Each front castor of a robotic mower swivels on this upright pin, and drops 10 mm when the nose is lifted, which a magnet on top reports to a switch above. Measured up from the top face of the castor's fork, which has a 6.4 mm hole, a plastic bush with a 10.2 mm bore reaches from 4 to 30.5 mm and rests its load on the pin; the magnet, 6 mm across and 3 mm thick, must end at 46.5 mm, and the blind space above the bush is 15.4 mm wide and closes at 47.5 mm. The wheel's axle, 47.5 mm below the fork's face and 23 mm off the pin's axis, brings up to 72 N of weight and a push of 100 N, in wet grass, and 8,000 pins are needed a year.

Wet grass and a sliding fit rule out plated steel, whose coating would wear through, so I turn it from 303 stainless bar. That steel is also practically non-magnetic and leaves the magnet's field alone.

A 10 mm journal runs in the bush with 0.2 mm of play. Below it a 16 mm collar, 4 mm high, carries the bush's face and stands broadly on the fork. An M6 thread in the foot takes a screw through the fork. The worst section is the journal just above the collar, where the thread leaves a 6 mm hole: 100 N × 51.5 mm plus 72 N × 23 mm is 6.8 N m, or about 80 MPa, well below yield.

A groove for a 7 mm retaining clip starts at 40.5 mm, so the clip lands on the bush after exactly 10 mm of drop. The magnet is glued into a 6.1 mm seat, flush with the top. Journal, groove and seat are turned in one chucking, so they run true.

CAD program (CadQuery, mm):

```python
"""Castor stem."""

import math
import cadquery as cq

ARCH_Z = 92
FORK_T = 2.5
FORK_Z = 83
STEM_D, STEM_COLLAR, STEM_TOP, CASTOR_DROP = 10, 16, 132, 10  # a castor that hangs free drops, and takes its magnet away from the lift switch
BUSH_TOP = 116
BUSH_FLANGE_T = 2.5
LIFT_MAGNET = (6, 3)
CLIP_GROOVE = (7, 0.95)  # DIN 6799 size 7


def tan(degrees):
    return math.tan(math.radians(degrees))


def turned(profile):
    """A profile (r, z) turned about z."""
    return cq.Workplane("XZ").polyline(profile).close().revolve(360, (0, 0), (0, 1))


def ring(bore, outside, high, z=0.0):
    return cq.Workplane("XY").workplane(offset=z).circle(outside / 2).circle(bore / 2).extrude(high)


STEM_FOOT = FORK_Z + FORK_T
BUSH_Z = ARCH_Z - BUSH_FLANGE_T
STEM_SEAT, STEM_GROOVE, STEM_L, STEM_TAP, STEM_DRILL = BUSH_Z - STEM_FOOT, BUSH_TOP + CASTOR_DROP - STEM_FOOT, STEM_TOP - STEM_FOOT, 12, 17
MAGNET_SEAT = LIFT_MAGNET[0] + 0.1


def stem_line():
    """The stem's outside, from its foot up: the collar that carries the bush, and the journal."""
    r = STEM_D / 2
    return [(STEM_COLLAR / 2 - 0.4, 0), (STEM_COLLAR / 2, 0.4), (STEM_COLLAR / 2, STEM_SEAT), (r, STEM_SEAT), (r, STEM_L - 0.6), (r - 0.6, STEM_L)]


floor = STEM_L - LIFT_MAGNET[1]
stem = (
    turned([(3, 0), *stem_line(), (0, STEM_L), (0, STEM_DRILL + 1.5), (2.5, STEM_DRILL), (2.5, STEM_TAP), (3, STEM_TAP)])  # M6 in the foot
    .cut(turned([(0, STEM_L), (MAGNET_SEAT / 2, STEM_L), (MAGNET_SEAT / 2, floor), (0, floor - MAGNET_SEAT / 2 * tan(20))]))
    .cut(ring(CLIP_GROOVE[0], STEM_COLLAR, CLIP_GROOVE[1], STEM_GROOVE))
)

result = stem
```
